Corona at the tip of this emitter makes the ions in a static eliminator bar; each bar has sixteen, so 48,000 are needed a year. Measured up from the tip, its plastic holder has an opening of 1.15 × 1.55 mm from 2.5 to 4.5 mm, a step there, and then an oval bore of 1.42 × 1.6 mm up to 10 mm, all of which must still let cleaning air by; at 23.5 mm a 2 mm plunger touches the needle's end and feeds it. The plunger presses with 1.6 N and air at 0.5 MPa adds up to 0.9 N, while the tip has to stay sharp at an estimated 7.5 kV, in ozone and under regular wiping with alcohol.

Tungsten wears slowly under corona, which is what sets the time between changes. The needle is cut from 1.5 mm rod and ground, so the shank keeps the rod's diameter and only the front is worked.

The shank is 0.08 mm thicker than the bore's narrow width and is gripped over about 5 mm. Across the bore's long axis 0.05 mm stays free on each side for air. In front, the needle is ground to 1 mm, which passes the 1.15 mm opening with a gap all round.

A cone 0.7 mm long joins the two diameters. It reaches 1.15 mm at 4.5 mm from the tip, exactly where the holder has its step, so it sets the tip's position and takes the push of 1.6 + 0.9 = 2.5 N without relying on the grip.

The point narrows from 1 mm to 0.1 mm over 1.7 mm, an angle of about 30°, to concentrate the field. The other end is flat, for the plunger.

The model, in FreeCAD:

```python
"""Needle."""

import FreeCAD as App
import Part
from FreeCAD import Vector

NEEDLE_D = 1.5
NEEDLE_LENGTH = 23.5
NEEDLE_SHOULDER = 4.3
NEEDLE_LEAD = 0.7
POINT_D, POINT_LENGTH, TIP_D = 1, 1.7, 0.1

profile = Part.makePolygon([
    Vector(0, 0, 0),
    Vector(TIP_D / 2, 0, 0),
    Vector(POINT_D / 2, 0, POINT_LENGTH),
    Vector(POINT_D / 2, 0, NEEDLE_SHOULDER),
    Vector(NEEDLE_D / 2, 0, NEEDLE_SHOULDER + NEEDLE_LEAD),
    Vector(NEEDLE_D / 2, 0, NEEDLE_LENGTH),
    Vector(0, 0, NEEDLE_LENGTH),
    Vector(0, 0, 0),
])
needle = Part.Face(profile).revolve(Vector(0, 0, 0), Vector(0, 0, 1), 360)

result = needle
Part.show(result)
```
